The front cover of a transfer switch carries a label with the product's name and type, to be read by service staff for the life of the switch.

- Surface: smooth polycarbonate, in a flat field sunk 0.5 mm. The label must not stand above the cover.
- Free room: 59 mm wide and 58 mm high, between two edges of the field and two other labels.
- Printed area: 45 × 52 mm.
- It is stuck on by hand and must not lift at the corners.
- Indoors in a warm cabinet; wiped now and then with a damp cloth.
- 3,000 a year.

A printed adhesive film is enough, since nothing loads the label but a cloth. Polyester keeps its size in a warm cabinet and does not soak up water as paper does.

At 0.2 mm thick it lies 0.3 mm below the cover's surface, so a hand or tool sliding over the cover does not catch its edge. The size is 49 × 56.5 mm: that leaves a margin of about 2 mm round the print and 0.75 mm above and below within the free height, enough to place it by eye.

The corners have a 3 mm radius, because a sharp corner is the first place to lift. Labels are die cut from printed film on a backing sheet.

CAD program (CadQuery, mm):

```python
"""Name label."""

import cadquery as cq

LABEL_T = 0.2
LABELS = {  # middle x and y, width, length, corner
    "warning": (-63.5, 71, 32, 30, 2), "position": (-47, 8.5, 64, 9, 2), "frequency": (-62.5, -14, 30, 11, 2),
    "name": (-55, -48.5, 49, 56.5, 3), "danger": (-5, -42.5, 32, 67, 2), "rating": (54.5, -2.5, 47, 148, 3),
    "source": (107, -120, 26, 7, 0.5), "lever": (0, -3, 48, 7.5, 0.5),  # on the base, and on the control lever's bridge
}
name = "name"

width, length, corner = LABELS[name][2:]

result = (
    cq.Workplane("XY")
    .rect(width, length)
    .extrude(LABEL_T)
    .edges("|Z")
    .fillet(corner)
)
```
